- Keeps grease in a ball bearing and dirt out, yet lets surplus grease escape outward when the bearing is regreased.
- It is bonded to a steel washer 0.4 mm thick with a 46.5 mm bore. The washer's inner face is the datum; heights run outward.
- The washer must stay bare beyond 53 mm diameter, where a tool flares its rim after fitting.
- It rubs on a ground steel land, 40.5 mm in diameter, at up to 3,000 r/min.
- A disc turning with the land lies 2.5 mm above the datum and may bow 0.4 mm closer. A cage turns 0.8 mm below the datum.
- It meets lithium grease, dust and splashes from -10 to 80 °C.

Nitrile rubber stands the grease, the temperatures and the rubbing speed: π × 0.0405 m × 50 turns a second is 6.4 m/s. It is moulded straight onto the washer, over a bonding agent, which saves gluing it on afterwards.

The lip's free bore is 40.1 mm, so the land stretches it by 0.2 mm a side and its own tension presses it on. The lip rises from the washer's bore toward the land. Because it leans outward, pressure from inside lifts it and lets surplus grease out. It is about 0.8 mm thick along its length, so it bends evenly.

The sealing edge lies 0.85 mm up. The mould parts 0.75 mm above it, which keeps flash off the edge.

A 1.2 mm facing covers the washer out to 51.5 mm and leaves the rim bare. The rubber's top, at 1.6 mm, is 0.9 mm below the turning disc, or 0.5 mm when the disc bows.

The part in CadQuery (millimetres):

```python
"""Seal rubber. A facing on the carrier, with an even lip that leans outward, so that surplus grease lifts it."""

import cadquery as cq

LAND_D = 40.5
SEAL_D, SEAL_W = 51.5, 1.6  # the rubber facing
LIP_SQUEEZE, LIP_RISE, LIP_BEVEL, LIP_WAIST = 0.2, 0.85, 0.4, 0.65
CARRIER_ID = 46.5
CARRIER_T = 0.4

lip, root, rim = LAND_D / 2 - LIP_SQUEEZE, CARRIER_ID / 2, SEAL_D / 2
rubber = (
    cq.Workplane("XZ")
    .polyline([
        (root, 0), (root, CARRIER_T), (rim, CARRIER_T), (rim, SEAL_W), (root, SEAL_W),
        (root - LIP_BEVEL, SEAL_W - LIP_WAIST), (lip + LIP_BEVEL, SEAL_W), (lip, LIP_RISE),
    ])
    .close()
    .revolve(360, (0, 0, 0), (0, 1, 0))
)

result = rubber
```
